- Closes the corner between two skirts near the floor, where feet and pallets knock against the robot.
- Datum: a vertical line 52 mm inside the outer faces of both skirts; heights are from the floor.
- Skirts: 2 mm sheet at right angles, 33 to 97 mm high, each ending 4 mm past the datum. Their top edges are folded inward as ledges, and their bottom edges are turned in by 15 mm. Their ends must be hidden, with some play.
- Support: a steel bracket with an upright face square to the corner's diagonal, 26 mm out from the datum, and two 5.5 mm holes 26 mm apart at height 49 mm. Screws come from inside.
- A scanner's hood hangs above, down to 101 mm. Keep 25 mm clear of the floor.
- Load: a push of 500 N on the corner.
- 400 a year.

A round corner in sheet would need forming tools and would still show the skirts' ends. At 400 a year, a simple aluminium mould for ABS pays.

The shell has a 55 mm radius and stands 3 mm proud of the skirts, so it laps over their last 4 mm. There its wall is 2.2 mm, and 1.2 mm over the ledges, which leaves 0.8 mm of play; between the sheets it is 3.2 mm.

Everything is shaped to leave the mould along the corner's diagonal, without slides. The top slopes by 1°, and the two bosses point the same way. They end on the bracket's face and take heat-set M5 inserts. Ribs brace them, 1.6 mm thick at the bracket and, with their draft, 2.1 mm at the wall. That is two thirds of the wall, so a faint sink mark may show outside.

At the bosses' height, a push of 500 N runs straight through them: 500 / (2 x 69 mm²) = 3.6 MPa. Near the top, at 95 mm, it has a lever of 46 mm, or 23 N m, and bosses and ribs alone would see about 60 MPa, too much for ABS. But the shell tips by only 0.85 mm before its laps rest on the skirts, 44 mm above the bosses. By then the ribs, 12 mm high to either side and 25 mm long, see at most 2300 x 12 x 0.85 / (44 x 25) = 21 MPa, about half of what ABS bears, and the skirts take the rest. The bottom is open, and the top, just under 100 mm, passes below the hood.

The part in CadQuery (millimetres):

```python
"""Skirt corner."""

import math
import cadquery as cq

HEIGHT = 310
PROUD = 3  # the corner over the skirts' faces
SKIRT_LOW = 33
SKIRT_TOP = 97
CAP_R = 55
TUCK, TUCK_GAP, CAP_WALL, CAP_DRAFT = 4, 0.8, 3.2, 1  # the skirts end under the corner
CORNER_LEG_X = 26
CORNER_PITCH = 13
CORNER_DROP = 13
PAN_LOW = 36
SIDES = (-1, 1)


def pair(dx, dy, about=(0, 0)):
    return [(about[0] + s * dx, about[1] + s * dy) for s in SIDES]


def quarter(low, top, edge, inset):
    """A quarter of a round corner about +X, solid: its outside when inset is 0. The top falls outward, as draft."""
    radius, height, flat = CAP_R - inset[0], top - inset[1], CAP_R - edge
    rise = math.tan(math.radians(CAP_DRAFT))
    half = (
        cq.Sketch()
        .polygon([
            (0, low),
            (radius, low),
            (radius, height - (radius - flat) * rise),
            (0, height + flat * rise),
            (0, low),
        ])
        .vertices(cq.selectors.NearestToPointSelector((radius, height, 0)))
        .fillet(max(edge - inset[0], 0.5))
    )
    return (
        cq.Workplane("XZ")
        .placeSketch(half)
        .revolve(90, (0, 0), (0, 1))
        .rotate((0, 0, 0), (0, 0, 1), -45)
    )


def ribbed(work, grow=0):
    """The section of a boss with its rib, drawn on a workplane at the boss's centre."""
    r, w, h = 5.6 + grow, 1.6 / 2 + grow, 24 / 2 + grow
    y = math.sqrt(r**2 - w**2)
    return (
        work.moveTo(w, y)
        .lineTo(w, h)
        .lineTo(-w, h)
        .lineTo(-w, y)
        .threePointArc((-r, 0), (-w, -y))
        .lineTo(-w, -h)
        .lineTo(w, -h)
        .lineTo(w, -y)
        .threePointArc((r, 0), (w, y))
        .close()
    )


def corner_shell(low, top, edge, over, boss_z):
    """A moulded corner that laps over the ends of two sheets, and is thicker between them. The mould opens along X."""
    apex = (TUCK + 1) * math.sqrt(2)
    between = (
        cq.Workplane("XY", origin=(0, 0, low))
        .polyline([(apex, 0), (apex + CAP_R, -CAP_R), (apex + CAP_R, CAP_R)])
        .close()
        .extrude(HEIGHT)
    )
    room = (
        quarter(low, top, edge, (PROUD - TUCK_GAP, over - TUCK_GAP))
        .cut(between)
        .union(quarter(low, top, edge, (CAP_WALL, CAP_WALL)))
    )
    part = quarter(low, top, edge, (0, 0)).cut(room)

    bosses = pair(CORNER_PITCH, 0, (0, boss_z))  # ribbed, for heat-set inserts
    depth = CAP_R - CAP_WALL - CORNER_LEG_X - 0.4
    for y, z in bosses:
        foot = ribbed(cq.Workplane("YZ", origin=(CORNER_LEG_X, y, z)))
        boss = ribbed(foot.workplane(offset=depth), depth * math.tan(math.radians(0.6))).loft(combine=False)
        part = part.union(boss)

    # the insert's hole of 6, with draft; the knurl that melts into it is left out
    holes = (
        cq.Workplane("YZ", origin=(CORNER_LEG_X, 0, 0))
        .pushPoints(bosses)
        .circle(3.06)
        .extrude(23, taper=0.7)
    )
    return part.cut(holes)


SKIRT_CORNER_SHAPE = (SKIRT_LOW - 1, SKIRT_TOP + 2, 4)

result = corner_shell(*SKIRT_CORNER_SHAPE, 2, PAN_LOW + CORNER_DROP)
```
